- One of two crossing levers of one-handed pruning shears: concave counter-jaw, pivot and handle. 10,000 a year.
- Datum: pivot axis, shear face z = 0, tool shut, jaw toward +y, handle on +x. Sizes in mm.
- Blade lever: lies below z = 0 and opens 64°. Its edge, shut, is an arc of radius 62.5 about (46.6, 29.8), to be covered. Open, its corner stops at (-12.6, 6.3). The feet meet on x = 0.
- Pivot bolt: M7 x 1, entering from below; its nut seats at z = 4.5.
- Return spring's peg: 3 diameter, 6 deep, along x from (14.3, -34.5).
- Latch: 2.8 thick, on a 2.5 pin at (5.3, -144.8). Its spur needs a stop 2.1 beyond the pin.
- Leaf spring: 6.5 wide, on a 2.5 grooved rivet at (11.05, -105.4), reaching 3.8 into the handle.
- Load: 300 N on the handle, 145 from the pivot, against an 18 mm stem 31 from the pivot.
- Wet, sappy work.

The lever must be tough along its length yet hard where the blade rubs. I forge it in 42CrMo4, temper it, and harden only the shear face, so the M7 thread stays tough.

- **Handle:** 12 mm deep and rounded on the palm side. The worst stress is 300 N x 70 mm / 61 mm³ = 345 MPa, 75 mm from the pivot, against a yield of about 800.
- **Jaw:** cut away below the shear face, so the blade can pass. It thins from 4.5 mm at the pivot to 2.6 mm at the tip to save mass. The back stands about 0.9 mm or more outside the blade's arc.
- **Edge:** a 60° bevel, which leaves plenty of metal behind it. A groove 0.4 mm deep in the shear face takes sap.
- **Foot:** a 3 mm slot guides the 2.8 mm latch, and its floor ends in the face that stops the spur.
- **Leaf's rivet:** a blind hole 4.1 mm deep leaves about 2.3 mm of steel, so the palm side stays whole.

The part in FreeCAD (millimetres):

```python
"""Hook lever."""

import FreeCAD as App
import Part
from FreeCAD import Vector
from math import cos, radians, sin, tan

OPENING = 64
DRAFT, STOCK = 5, 1.2  # of the forgings
HALF, FLAT, TIP = 6, 4.5, 2.6  # half the handle's depth; thickness at the pivot and at the tips
FULL_FROM, FLAT_FROM, FLAT_TO, TIP_AT = -56, -14, 10, 82  # where the thickness changes
CUSP, STEP, STEP_CHAMFER = Vector(0.5, -22, 0), Vector(11.2, -8.6, 0), 1  # the half lap ends in a step from one to the other
STOP = App.Rotation(Vector(0, 0, 1), -OPENING).multVec(
    Vector(-STEP.x, STEP.y, 0))  # here the other lever's step meets the back of the open jaw
LEAN = 2.4
INNER_AT = (8.2, -44.5, 0)
INNER = App.Placement(Vector(*INNER_AT), App.Rotation(Vector(0, 0, 1), LEAN))  # the handle's inner face
INNER_END = INNER.multVec(Vector(0, -85, 0))
BACK = [(STEP.x, STEP.y, 0.6), (14.7, -14.5, 1.2), (19.8, -21.6, 2.2), (23.4, -28, 3.2), (24.7, -35.5, 4.4), (23.3, -43, 4.4),
        (20.1, -49.5, 4.4), (17.8, -55.5, 4.4), (17.1, -63, 4.4), (17.1, -75, 4.4), (17.3, -95, 4.4), (17.6, -118, 4.4)]
HANDLE = [[(18, -139, 3.4), (16.4, -143, 2), (12, -146.6, 0.6), (6, -149, 0.1)],  # foot
          [(-STOCK, -150, 0)],
          [(-STOCK, -142.6, 0), (5, -141.3, 0), (9.5, -138.6, 0), (11.4, -134.5, 0)],
          [(INNER_END.x, INNER_END.y, 0)],
          [INNER_AT, (12.4, -40.3, 0), (14.3, -34.5, 0), (13.3, -28.8, 0), (9.3, -24.7, 0), (4.5, -22.6, 0)],  # scallop
          [(CUSP.x, CUSP.y, 0)]]
HOOK = [[(-10, -8.9, 1.6), (-10.8, -2, 1.4), (STOP.x, STOP.y, 1), (-15.9, 19.2, 1), (-16.8, 31.2, 1), (-15.1, 45.5, 1),
         (-10.5, 58.2, 1), (-3.6, 69.2, 0.8), (5.7, 78.9, 0.3)],
        [(9.3, 80.6, 0)],
        [(11.3, 79, 0), (3.9, 65.1, 0), (-0.5, 52.6, 0), (-2.5, 38.6, 0), (-1, 26.4, 0), (4, 16.7, 0)],  # forged blunt
        [(11.6, 11.8, 0), (9.5, 5, 0.2), (9.2, -1.5, 0.4), *BACK], *HANDLE]
HOOK_EDGE = [(12.4, 10.9), (3.6, 16.3), (-1.6, 26.2), (-3.1, 38.6), (-1.1, 52.7), (3.3, 65.3), (11.2, 79.5)]
HOOK_BEVEL = 60
SAP_GROOVE, SAP_W, SAP_DEPTH = [(-4.5, 19), (-8.6, 38), (-5.2, 58)], 6, 0.4  # in the hook's shear face
THREAD = 7
THREAD_SINK = 8
SEAT = Vector(14.3, -34.5, 0)
PEG_D = 3
PEG_IN = 6
PIN_AT = Vector(5.3, -144.8, 0)
PIN_D = 2.5
SLOT_W = 3
CAM = 3
SPUR = Vector(6.3, -2.1, 0)
HEEL = App.Placement(PIN_AT, App.Rotation(Vector(0, 0, 1), LEAN))  # square to the leaf
RIVET_AT = 61
RIVET_D = 2.5
RIVET_DEPTH = 4.1
LEAF_T = 1.2
LEAF_TAIL = 6
LEAF_KNEE = 16
SEAT_DEPTH, SEAT_FROM, SEAT_TO = 0.3, -LEAF_TAIL - 0.5, LEAF_KNEE + 2
LEAF_LIFT = 0.6  # from the leaf's tip to the slot's floor
FLOOR = CAM + LEAF_T + LEAF_LIFT
UP = Vector(0, 0, 1)


def spline(points):
    """An edge through the points."""
    curve = Part.BSplineCurve()
    curve.interpolate(points)
    return curve.toShape()


def prism(points, direction):
    """A polygon, extruded."""
    return Part.Face(Part.makePolygon(points + points[:1])).extrude(direction)


def inset(before, row, after, by):
    """A row of an outline, moved inward; corners are mitred."""
    a, b, c = (Vector(p[0], p[1], 0) for p in (before, row, after))
    m, n = ((q - p).normalize().cross(UP) for p, q in ((a, b), (b, c)))
    return b + (m + n) * (by / (1 + m.dot(n)))


def forged_half(runs):
    """What one die forms: the outline, drafted and rounded over, and thinned toward the jaw."""
    rows = [row for run in runs for row in run]
    turns = [radians(angle) for angle in (0, 20, 40, 58, 75)]
    sections = []
    for turn in turns:
        z, share = HALF * sin(turn) / sin(turns[-1]), (1 - cos(turn)) / (1 - cos(turns[-1]))
        points = [inset(a, b, c, z * tan(radians(DRAFT)) + b[2] * share) + UP * z
                  for a, b, c in zip(rows[-1:] + rows, rows, rows[1:] + rows)]
        points.append(points[0])
        edges = []
        for run in runs:
            edges.append(spline(points[:len(run) + 1]))
            points = points[len(run):]
        sections.append(Part.Wire(edges))
    profile = [(FULL_FROM, HALF + 0.1), (FLAT_FROM, FLAT), (FLAT_TO, FLAT), (TIP_AT, TIP), (TIP_AT, HALF + 0.1)]
    thinning = prism([Vector(-30, y, z) for y, z in profile], Vector(60, 0, 0))
    return Part.makeLoft(sections, True, False, False, 8).cut(thinning)


def step_ends():
    """The line of the step, run on past the lever at both ends."""
    along = (STEP - CUSP).normalize()
    return CUSP - along * 3, STEP + along * 6


def half_lap():
    """The room under the jaw, up to the step."""
    a, b = step_ends()
    return prism([a, b, Vector(25, b.y, 0), Vector(25, 90, 0), Vector(-25, 90, 0), Vector(-25, a.y, 0)],
                 Vector(0, 0, -(HALF + 1)))


def bevel(edge, angle):
    """What is taken off along an edge that has the metal on its left."""
    slope = tan(radians(angle))
    start = edge.valueAt(edge.FirstParameter)
    side = UP.cross(edge.tangentAt(edge.FirstParameter)).normalize()
    points = [start + side * x + UP * z for x, z in ((-2, -2 * slope), (HALF / slope, HALF), (-2, HALF))]
    profile = Part.makePolygon(points + points[:1])
    return Part.Wire([edge]).makePipeShell([profile], True, False)


def lever(outline, lap, bevels):
    """What the two levers have in common."""
    a, b = step_ends()
    step_chamfer = bevel(Part.makeLine(b, a), 45).mirror(Vector(0, 0, 0), UP)
    step_chamfer = step_chamfer.translated(Vector(0, 0, STEP_CHAMFER - FLAT))
    half = forged_half(outline)
    body = half.fuse(half.mirror(Vector(0, 0, 0), UP))
    for cut in (lap, step_chamfer, *bevels):
        body = body.cut(cut)
    # the feet meet on x = 0, as the closing stop
    body = body.cut(Part.makeBox(2 * STOCK, 16, 3 * HALF, Vector(-2 * STOCK, PIN_AT.y - 8, -1.5 * HALF)))
    # hole for the peg
    reach = PEG_IN + 0.6
    return body.cut(Part.makeCylinder(PEG_D / 2, 2 * reach, SEAT - Vector(reach, 0, 0), Vector(1, 0, 0)))


hook_edge = spline([Vector(x, y, 0) for x, y in HOOK_EDGE])
hook = lever(HOOK, half_lap(), [bevel(hook_edge, HOOK_BEVEL)])

# tapped for the bolt
hook = hook.cut(Part.makeCylinder(THREAD / 2, 2 * HALF))
hook = hook.cut(Part.makeCone(THREAD_SINK / 2, 0, THREAD_SINK / 2))

sap = [Vector(x, y, 0) for x, y in SAP_GROOVE]
centre = Part.Circle(*sap).Center
across = [(p - centre).normalize() * (SAP_W / 2) for p in sap]
outer = [p + d for p, d in zip(sap, across)]
inner = [p - d for p, d in zip(sap, across)]
groove = Part.Wire([
    Part.Arc(outer[0], outer[1], outer[2]).toShape(),
    Part.Arc(outer[2], sap[2] - UP.cross(across[2]), inner[2]).toShape(),
    Part.Arc(inner[2], inner[1], inner[0]).toShape(),
    Part.Arc(inner[0], sap[0] + UP.cross(across[0]), outer[0]).toShape(),
])
hook = hook.cut(Part.Face(groove).extrude(Vector(0, 0, SAP_DEPTH)))

# slot for the latch; its floor ends in a face for the spur
slot = [(FLOOR, 10), (-8, 10), (-8, -8), (10, -8), (10, SPUR.y), (FLOOR, SPUR.y)]
hook = hook.cut(prism([HEEL.multVec(Vector(x, y, -SLOT_W / 2)) for x, y in slot], Vector(0, 0, SLOT_W)))
hook = hook.cut(Part.makeCylinder(PIN_D / 2, 4 * HALF, PIN_AT - UP * (2 * HALF)))

# the leaf's seat, and the hole for its rivet
seat = Part.makeBox(1, SEAT_TO - SEAT_FROM, 2 * HALF, Vector(SEAT_DEPTH - 1, -RIVET_AT - SEAT_TO, -HALF))
seat.Placement = INNER * seat.Placement
hook = hook.cut(seat)
rivet = Part.makeCylinder(RIVET_D / 2, RIVET_DEPTH, Vector(SEAT_DEPTH, -RIVET_AT, 0), Vector(1, 0, 0))
rivet.Placement = INNER * rivet.Placement
hook = hook.cut(rivet)

result = hook.removeSplitter()
Part.show(result)
```
